A robot's turret turns on a crossed roller bearing, and this ring holds the bearing's split outer ring down in the iron base. Heights count from the base's top face, which is 250 mm across: the bearing, 210 mm in outer diameter, stands 5 mm proud, and the turning table, with a stop pin on its rim, passes overhead from 27.5 mm up. The ring also carries a 170 × 200 × 10 mm lip seal that runs on the table, lets old grease out, and seals against the base. At the front, centred 113 mm from the axis, it locates a steel stop block with a foot of 56 × 18 mm, 14 high, which two M8 screws, 36 mm apart, hold to the base. A crash puts about 30 kN sideways on that block, 37.5 mm up, and, separately, a tilting moment of 4,700 N m on the bearing. Dusty workshop with splashes; 300 a year.

The ring is a clamp, a seal housing and a socket for the stop, all about one axis, so I turn it to 246 mm across from a C45 blank, and paint it. Its lip bears on the bearing while 0.2 mm stays open to the base, so the screws load the bearing and not the joint. A recess beside that gap takes an O-ring.

Ten M6 on a 228 mm circle hold it. The tilting moment puts 4 × 4,700 / (10 × 0.228) = 8.2 kN on the worst one, under the 11.7 kN proof load of grade 8.8. Where two more would sit, the block's M8 screws do the clamping.

The block stands in a pocket 14 mm deep, so 30 kN goes into its end wall, 30,000 / (14 × 12) = 179 MPa between corner and rim, and not sideways into the block's screws. It strikes 18.5 mm above the middle of that wall, though, and so tips the block: 30 × 18.5 / 46 = 12 kN on the farther M8, under its proof load of 21.2 kN in grade 8.8. The ring's bore has 0.07 mm of play round the bearing and its M6 have 0.3 mm in their holes, so the bearing's outer ring takes the sideways push before the screws can. Only the turning moment is left to friction and the ring's own screws, at worst 30 × 113 / (10 × 114) = 3.0 kN of shear on each M6, or 148 MPa, where grade 8.8 yields at about 370. Drilled corners let the square foot seat. The grease outlet enters between bearing and seal, so new grease must pass the rollers first.

The model, in build123d:

```python
"""J1 bearing ring. J1 is the turret's axis, along z; x points to the front, and z = 0 lies 250 below the base's top face."""

import math
from typing import NamedTuple
from build123d import *

LEAD = 0.5  # lead-in chamfer of seats and spigots
EASY = 0.07  # on the radius of the bore that goes round the bearing
NIP = 0.2  # gap under a ring that clamps a bearing
PITCH = {3: 0.5, 4: 0.7, 5: 0.8, 6: 1, 8: 1.25, 10: 1.5, 12: 1.75}
TAP_DRILL = {3: 2.5, 4: 3.3, 5: 4.2, 6: 5, 8: 6.8, 10: 8.5, 12: 10.2}
CLEARANCE = {3: 3.4, 4: 4.5, 5: 5.5, 6: 6.6, 8: 9, 10: 11, 12: 13.5}
COUNTERBORE = {3: 6.5, 4: 8, 5: 10, 6: 11, 8: 14, 10: 18}
POINT = 0.3  # height of a 118 degree drill point, in diameters


def upward(z, x=0, y=0):
    return Plane((x, y, z), (1, 0, 0), (0, 0, 1))


def leftward(y, x=0, z=0):
    return Plane((x, y, z), (1, 0, 0), (0, 1, 0))


def polar(radius, angle, about=(0, 0)):
    return about[0] + radius * math.cos(math.radians(angle)), about[1] + radius * math.sin(math.radians(angle))


def circle(diameter, count, start=0):
    return [polar(diameter / 2, start + 360 * k / count) for k in range(count)]


class Cut(NamedTuple):
    """A feature that goes depth into the face "on", and clears what stands up to rise above it.

    kind: face, back (a face behind a bore), flat and slot (over an outline), seat (a fitting bore), bore, groove (in a bore), spigot, hole, sink, dowel, tap.
    cored: the diameter that is open before it is cut; round a spigot, the diameter that is cleared.
    broken: a hole or tap that stays open to the hand is countersunk.
    """
    kind: str
    on: Plane
    d: float = 0
    depth: float = 0
    at: tuple = ((0, 0),)
    rise: float = 0
    cored: float = 0
    outline: tuple = ()
    broken: bool = False

    @property
    def countersink(self):
        return math.ceil(self.d) + 2 * LEAD

    @property
    def drilled(self):
        """Depth of a tapped hole's core at its full diameter."""
        return self.depth + 1.5 * PITCH[self.d] + 0.3

    @property
    def pilot(self):
        """The drill before the reamer."""
        return round(self.d) - (0.15 if self.d < 13 else 0.25)


def outlet(on, sunk=0.5):
    """The flush taper plug that is taken out to let old grease escape while new is pumped in."""
    return Bolts(on, [(0, 0)], 6, -sunk, 6, "ISO4026")


def zero_mark(at, normal):
    """One of the two spots, on either side of a joint, that line up at its zero; they tell on which motor turn it lies."""
    return Cut("hole", Plane(at, z_dir=normal), 3, 0.5, rise=1.5)


class Bolts(NamedTuple):
    """Screws whose heads bear grip above the tapped face "on"."""
    on: Plane
    at: list
    size: int
    grip: float
    length: int
    standard: str = "ISO4762"

    def holes(self, sink=0, through=None):
        under = self.on.offset(self.grip)
        sinks = [Cut("sink", under, COUNTERBORE[self.size], at=self.at, rise=sink)] if sink else []
        return [*sinks, Cut("hole", under, CLEARANCE[self.size], (through or self.grip) + 0.5, self.at)]

    def taps(self, through=0):
        pitch = PITCH[self.size]
        return [Cut("tap", self.on, self.size, through + 2 * pitch if through else self.length - self.grip + 1.6 * pitch, self.at)]


def cutter(cut):
    """The room that one cut takes, about its own axis."""
    r = cut.d / 2
    if cut.kind == "flat":
        return Solid.extrude(Face(Wire.make_polygon(cut.outline)), (0, 0, cut.rise))
    if cut.kind == "slot":
        plan = Face(Wire.make_polygon(cut.outline))
        return Solid.extrude(plan.fillet_2d(cut.d / 2, plan.vertices()), (0, 0, cut.rise))
    if cut.kind == "spigot":
        side = [(r - LEAD, cut.rise), (r, cut.rise - LEAD), (r, 0), (cut.cored / 2, 0), (cut.cored / 2, cut.rise)]
        return Solid.revolve(Face(Wire.make_polygon([(u, 0, v) for u, v in side])), 360, Axis.Z)
    if cut.kind == "tap":
        core = TAP_DRILL[cut.d]
        side = [(r, cut.rise), (r, -cut.depth), (core / 2, -cut.depth), (core / 2, -cut.drilled), (0, -cut.drilled - POINT * core)]
    elif cut.kind == "hole":
        side = [(r, cut.rise), (r, -cut.depth), (0, -cut.depth - POINT * cut.d)]
    elif cut.kind == "dowel":
        side = [(r, 0), (r, -cut.depth), (r - 0.04, -cut.depth), (r - 0.04, -cut.depth - 1), (0, -cut.depth - 1 - POINT * cut.pilot)]
    elif cut.kind == "seat":
        side = [(r + LEAD, 0), (r, -LEAD), (r, -cut.depth), (0, -cut.depth)]
    else:
        side = [(r, cut.rise), (r, -cut.depth), (0, -cut.depth)]
    if cut.broken:
        side[:1] = (cut.countersink / 2, 0), (r, r - cut.countersink / 2)
    return Solid.revolve(Face(Wire.make_polygon([(u, 0, v) for u, v in [(0, side[0][1]), *side]])), 360, Axis.Z)


def machine(cuts):
    """Takes the cuts out of the part being built: first faces and bores, then the holes in them."""
    for kinds in (("flat", "face", "back", "slot"), ("spigot",), ("seat", "bore", "groove", "sink"), ("hole", "dowel", "tap")):
        tools = [cut.on.location * Pos(*spot) * cutter(cut) for cut in cuts if cut.kind in kinds for spot in cut.at]
        if tools:
            add(tools, mode=Mode.SUBTRACT)


class Round(NamedTuple):
    """A body of revolution about the normal of "on": corners (radius, height), with the square outer edges broken."""
    on: Plane
    corners: list
    edge: float = LEAD

    @property
    def profile(self):
        points = [Vector(*p) for p in self.corners]
        way = math.copysign(1, sum(a.cross(b).Z for a, b in zip(points, points[1:] + points[:1])))
        broken = []
        for a, b, c in zip(points[-1:] + points[:-1], points, points[1:] + points[:1]):
            before, after = a - b, c - b
            square = way * after.normalized().cross(before.normalized()).Z > 0.999
            if self.edge and square and b.X > 0 and min(before.length, after.length) > 2.5 * self.edge:
                broken += [b + before.normalized() * self.edge, b + after.normalized() * self.edge]
            else:
                broken.append(b)
        return [(p.X, p.Y) for p in broken]


def turn(shape, mode=Mode.ADD):
    with BuildSketch(Plane(shape.on.origin, shape.on.x_dir, -shape.on.y_dir)) as half:
        Polygon(*shape.profile, align=None)
    revolve(half.sketch, Axis(shape.on.origin, shape.on.z_dir), mode=mode)


class Tee(NamedTuple):
    """A stop block that stands on the plane on; foot and web are each a length along x and a height."""
    on: Plane
    foot: tuple
    web: tuple
    width: float
    root: float = 5

    @property
    def side(self):
        return Plane(self.on.from_local_coords((0, self.width / 2)), self.on.x_dir, -self.on.y_dir)

    @property
    def corners(self):
        (length, low), (thickness, high) = self.foot, self.web
        half = [(length / 2, 0, 0), (length / 2, low, 0), (thickness / 2, low, self.root), (thickness / 2, high, 0)]
        return [half[0], *((-u, v, radius) for u, v, radius in half), *half[:0:-1]]


class Bearing(NamedTuple):
    """The sizes of a bearing, which is not drawn here; track is the diameter of its row of rollers."""
    name: str
    bore: float
    outer: float
    width: float
    track: float
    grams: tuple = ()  # outer ring, inner ring


J1_BEARING = Bearing("crossed roller bearing 150 x 210 x 25, open, split outer ring", 150, 210, 25, 180, (1700, 1450))
BASE_TOP = 250
J1_BEARING_Z = 230  # both halves of its split outer ring stand in the one seat
TABLE_SEAL, TABLE_SEAL_Z = (170, 200, 10), 266
J1_RING_TOP = 276
J1_RING_RIM = 123
J1_RING_BOLTS = Bolts(upward(BASE_TOP), circle(228, 12, 15)[1:-1], 6, 19, 30)
J1_STOP = Tee(Plane((113, 0, J1_RING_TOP - 14), (0, 1, 0), (0, 0, 1)), (56, 14), (12, 34), 18)
J1_STOP_BOLTS = Bolts(J1_STOP.on.offset(BASE_TOP - J1_STOP.on.origin.Z), [(-18, 0), (18, 0)], 8, 17.5, 30)
J1_BEARING_TOP = J1_BEARING_Z + J1_BEARING.width
RING_RECESS = (107.9, BASE_TOP + 1.5)
J1_RING = Round(Plane.XY, [(RING_RECESS[0], BASE_TOP + NIP), (J1_RING_RIM, BASE_TOP + NIP), (J1_RING_RIM, J1_RING_TOP), (TABLE_SEAL[1] / 2, J1_RING_TOP), (TABLE_SEAL[1] / 2, TABLE_SEAL_Z), (96, TABLE_SEAL_Z), (96, J1_BEARING_TOP),
                           (105 + EASY, J1_BEARING_TOP), (105 + EASY, RING_RECESS[1]), RING_RECESS], 0.3)
J1_OUTLET = outlet(leftward(J1_RING_RIM, 0, (J1_BEARING_TOP + TABLE_SEAL_Z) / 2))
J1_MARK, J1_POCKET = -30, (J1_STOP.foot[0] / 2 + 0.05, J1_STOP.width / 2 + 0.05)  # half its length and width; it is open at the rim
J1_POCKET_CUTS = [Cut("slot", J1_STOP.on, 6, rise=J1_STOP.foot[1], outline=[(u * J1_POCKET[0], v) for u, v in ((1, J1_POCKET[1]), (-1, J1_POCKET[1]), (-1, -16), (1, -16))]),
                  Cut("sink", J1_STOP.on, 6, rise=J1_STOP.foot[1], at=[(u * (J1_POCKET[0] - 1), J1_POCKET[1] - 1) for u in (-1, 1)]),
                  Cut("hole", J1_STOP.on, CLEARANCE[8], J1_STOP.on.origin.Z - BASE_TOP + 0.5, J1_STOP_BOLTS.at)]
J1_RING_CUTS = [*J1_RING_BOLTS.holes(sink=8), *J1_POCKET_CUTS, Cut("hole", J1_OUTLET.on, TAP_DRILL[6], 29), *J1_OUTLET.taps(), zero_mark((*polar(105, J1_MARK), J1_RING_TOP), (0, 0, 1))]

with BuildPart() as ring:
    turn(J1_RING)
    machine(J1_RING_CUTS)

result = ring.part
```
